Two ring magnets turn with a servo motor's shaft at 2,000 rpm: one feeds a tachometer winding, the other tells Hall sensors the rotor's position. Design what carries them. z = 0 is the shaft's shoulder.

- Shaft 13.98 mm, with a key 5 mm wide, z = 3 to 31, whose top is 9 mm from the axis. A nut with an 18 mm washer clamps at z = 37.
- First magnet: 28 bore, 37 outside, 14 long, poles outside, middle at z = 14.
- Second magnet: 30 bore, 44 outside, 4 thick, poles on its rear face, which lies at z = 37.
- Both are glued, with their poles set to the key.
- The tachometer's stator is already in place, 38 mm in bore and ending at z = 26.5 with its winding; the hub goes in from the rear.
- Behind both magnets the flux needs an easy path.
- 3,000 a year.

Iron behind the magnets decides for steel, and a round part with small steps suits free-cutting bar, turned, with the keyway broached right through.

The first magnet's seat is 27.94 mm across and ends at a shoulder at z = 21, so the 14 mm ring slides on from the front and comes to rest with its middle at z = 14. The shoulder is 32 mm across, so it stays clear of the winding's end round it.

A flange 44 mm across and 3 mm thick, z = 30 to 33, backs the second magnet over its whole face. It is wider than the stator's bore, but stays 3.5 mm behind the winding, so the hub still goes in from the rear. A 29.94 mm seat centres the magnet, whose face ends level with the hub at z = 37.

The 14 mm bore has a keyway 5 mm wide reaching 9.3 mm from the axis, 0.3 mm over the key. The wall above it is still 4.7 mm under the first magnet.

CAD program (CadQuery, mm):

```python
"""Tacho hub."""

import cadquery as cq

LEAD = 0.5  # lead-in chamfer of bores and spigots
SHEET_T = 0.5
TACHO_AT, TACHO_SHEETS = 248, 24
TACHO_L = TACHO_SHEETS * SHEET_T
HUB_AT, HUB_L, HUB_BORE, HUB_D = 240, 37, 14, 28
HUB_FLANGE_T = 3
TACHO_RING, HALL_RING = (28, 37, 14), (30, 44, 4)  # bore, outside, length
TACHO_KEY = dict(b=5, h=5, l=28, at=257, floor=4, top=9.3, angle=0)


def bored(d, z0, z1, lead=LEAD):
    """A through bore from z0 to z1 with a chamfer at each mouth."""
    return [(d / 2 + lead, z0), (d / 2, z0 + lead), (d / 2, z1 - lead), (d / 2 + lead, z1)]


def keyway(key, z0, length):
    return (
        cq.Workplane("XY", origin=(key["top"] / 2, 0, z0))
        .box(key["top"], key["b"], length, centered=(True, True, False))
    )


RING_SHOULDER, HALL_SEAT = TACHO_AT + (TACHO_L + TACHO_RING[2]) / 2 - HUB_AT, HUB_L - HALL_RING[2]
HUB_R, HALL_SEAT_R = (HUB_D - 0.06) / 2, (HALL_RING[0] - 0.06) / 2
HUB_CONTOUR = [(HUB_R - LEAD, 0), (HUB_R, LEAD), (HUB_R, RING_SHOULDER), (HUB_R + 2, RING_SHOULDER), (HUB_R + 2, HALL_SEAT - HUB_FLANGE_T),
               (HALL_RING[1] / 2, HALL_SEAT - HUB_FLANGE_T), (HALL_RING[1] / 2, HALL_SEAT), (HALL_SEAT_R, HALL_SEAT), (HALL_SEAT_R, HUB_L - LEAD), (HALL_SEAT_R - LEAD, HUB_L)]

result = (
    cq.Workplane("XZ")
    .polyline(HUB_CONTOUR + bored(HUB_BORE, 0, HUB_L)[::-1])
    .close()
    .revolve(360, (0, 0, 0), (0, 1, 0))
    .cut(keyway(TACHO_KEY, 0, HUB_L))
)
```
